Two floor sensors on a cleaning robot must look down just behind the side brushes, where the base plate doesn't reach. Each needs a carrier, left and right.

Take the M3 threaded hole in the base plate's underside as origin, x forward, z up. A 3.2 mm hole lies 6 mm ahead of it, and the plate ends 10 mm behind it and 19 mm ahead. The sensor's centre belongs at x −86. Its body is 18 mm across and 18 mm deep, weighs 7 g, and hangs from a 3 mm ear with a 3.4 mm hole 14 mm ahead of the centre. The lead leaves upward from the centre.

A tyre turns 13 mm inboard of the origin's line, and a cover lies 18 mm outboard; right beside the origin, the cover's magnet boss comes to within 10 mm. About 20 mm behind the origin a skirt wall crosses below, its top at z −13. On the left, an air duct stands at x −98. Hands may knock the free end with 10 N. Splashes are normal. Quantity: 1,200 a year.

With the sensor 86 mm behind its only fixing, this is a small cantilever. It is symmetrical about its length, so one ABS moulding fits both sides.

The strip is 16 mm wide and 2.5 mm thick, which leaves 5 mm to the tyre. Two ribs, 7 mm deep, run from the root to x −64 and leave the end free for the sensor. A 10 N knock at the tip bends the strip most where the ribs end, 30 mm away: 300 N mm on 16.7 mm³ is 18 MPa, under half of what ABS bears.

One screw alone would let the arm swing into the tyre, so a peg enters a second hole in the plate. A 3 mm peg in the 3.2 mm hole isn't enough. Its 0.1 mm of play and the screw's 0.2 mm, only 6 mm apart, would let the sensor swing 4.5 mm, and the tyre is 4 mm from it. A 10 N knock sideways at the tip, 94 mm from the screw, would put up to 157 N on such a peg; halfway up, that is 196 N mm on 2.65 mm³, or 74 MPa, more than ABS bears. So the peg is 4 mm thick and stands 12 mm ahead of the screw, on a foot drawn out to x 16. The swing is then 2.4 mm, which leaves 1.6 mm to the tyre. The knock puts up to 78 N on the peg: 98 N mm on 6.28 mm³, or 16 MPa. The base plate's designer is asked for a 4.2 mm hole 12 mm ahead of each M3 hole, in place of the 3.2 mm one; without it the arm can't seat. The root is an 18 mm round cup with the screw's head inside. At the free end a 7 mm hole passes the lead. A boss stands 6 mm above the strip, where there is no plate, and gives the sensor's tapping screw 8.5 mm of depth.

The model, in FreeCAD:

```python
"""Sensor arm. Its top lies on z = 0, under the base plate; a peg limits how far it can turn."""

import math
import FreeCAD as App
import Part
from FreeCAD import Vector

UP = Vector(0, 0, 1)
DOWN = Vector(0, 0, -1)
SIDES = (-1, 1)  # right, left
CLEAR = {3: 3.4, 4: 4.5, 5: 5.5}
PILOT, BOSS = 2.3, 7  # for ST2.9 screws
RIB = 2
DRAFT = 1
CLIFF_EAR = 14
SIDE_CLIFFS = [(20, side * 173) for side in SIDES]  # the side pair looks down behind the brushes
ARM_ROOTS, ARM_ROOT, SENSOR_ARM_T, SENSOR_ARM_PEG = [(106, y) for _, y in SIDE_CLIFFS], (18, 18), 2.5, 12  # the foot of each sensor arm stands behind the brush's hub


def panel(width, height, at, z):
    """A rectangular wire, centred on a point at height z."""
    x, y = at[0] - width / 2, at[1] - height / 2
    return Part.makePolygon([
        Vector(x, y, z),
        Vector(x + width, y, z),
        Vector(x + width, y + height, z),
        Vector(x, y + height, z),
        Vector(x, y, z),
    ])


def slot(start, end, width):
    """A face with round ends, along x from the start's centre back to the end's."""
    r = width / 2
    (x1, y1), (x2, y2) = start, end
    a, b = Vector(x2, y2 - r, 0), Vector(x1, y1 - r, 0)
    c, d = Vector(x1, y1 + r, 0), Vector(x2, y2 + r, 0)
    return Part.Face(Part.Wire([
        Part.LineSegment(a, b).toShape(),
        Part.Arc(b, Vector(x1 + r, y1, 0), c).toShape(),
        Part.LineSegment(c, d).toShape(),
        Part.Arc(d, Vector(x2 - r, y2, 0), a).toShape(),
    ]))


def rod(place, way, diameter, length, end=None):
    """A cylinder, or a cone that ends in another diameter, from a place along a way."""
    if end is None:
        return Part.makeCylinder(diameter / 2, length, place, way)
    return Part.makeCone(diameter / 2, end / 2, length, place, way)


def add(body, *shapes):
    for shape in shapes:
        body = body.fuse(shape).removeSplitter()
    return body


tip, (across, high) = (SIDE_CLIFFS[0][0] - ARM_ROOTS[0][0], 0), ARM_ROOT

arm = slot((SENSOR_ARM_PEG - 4, 0), tip, across - 2).extrude(DOWN * SENSOR_ARM_T)  # its round front end carries the peg

for side in SIDES:
    length, depth, at = -tip[0] - 22, 7, (tip[0] / 2 + 11, side * 6)
    inset = 2 * depth * math.tan(math.radians(DRAFT))
    rib = Part.makeLoft([
        panel(length, RIB, at, -SENSOR_ARM_T),
        panel(length - inset, RIB - inset, at, -SENSOR_ARM_T - depth),
    ], True)
    arm = add(arm, rib)

root = rod(Vector(0, 0, 0), DOWN, across, high, end=across - 0.6)
root = root.makeFillet(1.5, [e for e in root.Edges if e.CenterOfMass.z < -high + 0.1])
root = root.cut(rod(Vector(0, 0, -3), DOWN, across - 5.6, high - 3, end=across - 5))
arm = add(arm, root)
arm = arm.cut(rod(Vector(0, 0, -3), DOWN, across - 5.6, high, end=across - 5))

arm = add(arm, rod(Vector(SENSOR_ARM_PEG, 0, 0), UP, 4, 2.5, end=3.8))  # for a 4.2 hole in the base plate

# Moulded boss for an ST2.9 screw, from its tip into the wall behind
screw = Vector(tip[0] + CLIFF_EAR, tip[1], 6)
arm = add(arm, rod(screw, DOWN, BOSS - 0.6, 6, end=BOSS - 0.6 + 6 * 0.035))
arm = arm.cut(rod(screw, DOWN, PILOT + 0.1, 6 + SENSOR_ARM_T, end=PILOT - 0.1))

arm = arm.cut(rod(Vector(0, 0, -3), UP, CLEAR[3], 3))
arm = arm.cut(rod(Vector(tip[0], tip[1], -SENSOR_ARM_T), UP, 7, SENSOR_ARM_T))

result = arm.removeSplitter()
Part.show(result)
```
